- Supports one front corner of a bench chiller and stops it sliding; the rear stands on rollers.
- The case's flat underside is 33 mm above the floor.
- An M6 screw comes up through the foot into the case. It brings a steel sleeve, 9 mm outside and 5 mm long, a washer 18 mm across and 1.6 mm thick, and a head 10.5 mm across and 3.3 mm high.
- No metal may touch the bench.
- Load: 215 N, when the filled unit is tipped forward onto its two feet.
- Water, glycol and cleaning agents on the bench.
- 3,000 a year.

Grip, and no metal on the bench, both call for rubber; EPDM stands water and glycol. The foot is moulded as a 36 mm round, 33 mm high, with 2° of draft toward the floor.

A recess 22 mm wide at the floor hides the screw. It stops at a 6 mm web under the case. The steel sleeve is only 5 mm long, so tightening squeezes the web by 1 mm and then stops on metal: the rubber is held but not crushed. The hole is 8.6 mm, so it grips the 9 mm sleeve. Sleeve, washer and head reach 9.9 mm down, which leaves 23 mm to the floor.

The outer edge is rounded by 5 mm. That leaves a flat ring only about 1 mm wide, so the foot first stands on a narrow line and spreads as the rubber flattens. Above it the wall is over 6 mm thick, and 215 N gives only about 0.4 MPa.

The part in build123d (millimetres):

```python
"""Foot, drawn upside down: z = 0 is the case's underside and z = CASE_Z the floor."""

from math import radians, tan
from build123d import *

CASE_Z = 33
FOOT_WEB = 6
SLEEVE_D = 9
CUT = Mode.SUBTRACT
LOW = (Align.CENTER, Align.CENTER, Align.MIN)
X = Vector(1, 0, 0)
Z = Vector(0, 0, 1)


def rod(d, z0, z1, mode=Mode.ADD, draft=0):
    """A round from z0 to z1 that is d across at z0 and narrows from there by its draft."""
    with Locations(Plane((0, 0, z0), x_dir=X, z_dir=Z * (z1 - z0))):
        if draft:
            Cone(d / 2, d / 2 - abs(z1 - z0) * tan(radians(draft)), abs(z1 - z0), align=LOW, mode=mode)
        else:
            Cylinder(d / 2, abs(z1 - z0), align=LOW, mode=mode)


def level(part, z):
    """The edges at height z."""
    return part.edges().filter_by_position(Axis.Z, z - 0.01, z + 0.01)


def rim(part, z):
    """The outermost circle at height z."""
    return level(part, z).filter_by(GeomType.CIRCLE).sort_by(SortBy.RADIUS)[-1]


with BuildPart() as foot:
    rod(36, 0, CASE_Z, draft=2)
    fillet(rim(foot, CASE_Z), 5)
    rod(22, CASE_Z, FOOT_WEB, CUT, draft=2)
    Hole((SLEEVE_D - 0.4) / 2)

result = foot.part
```
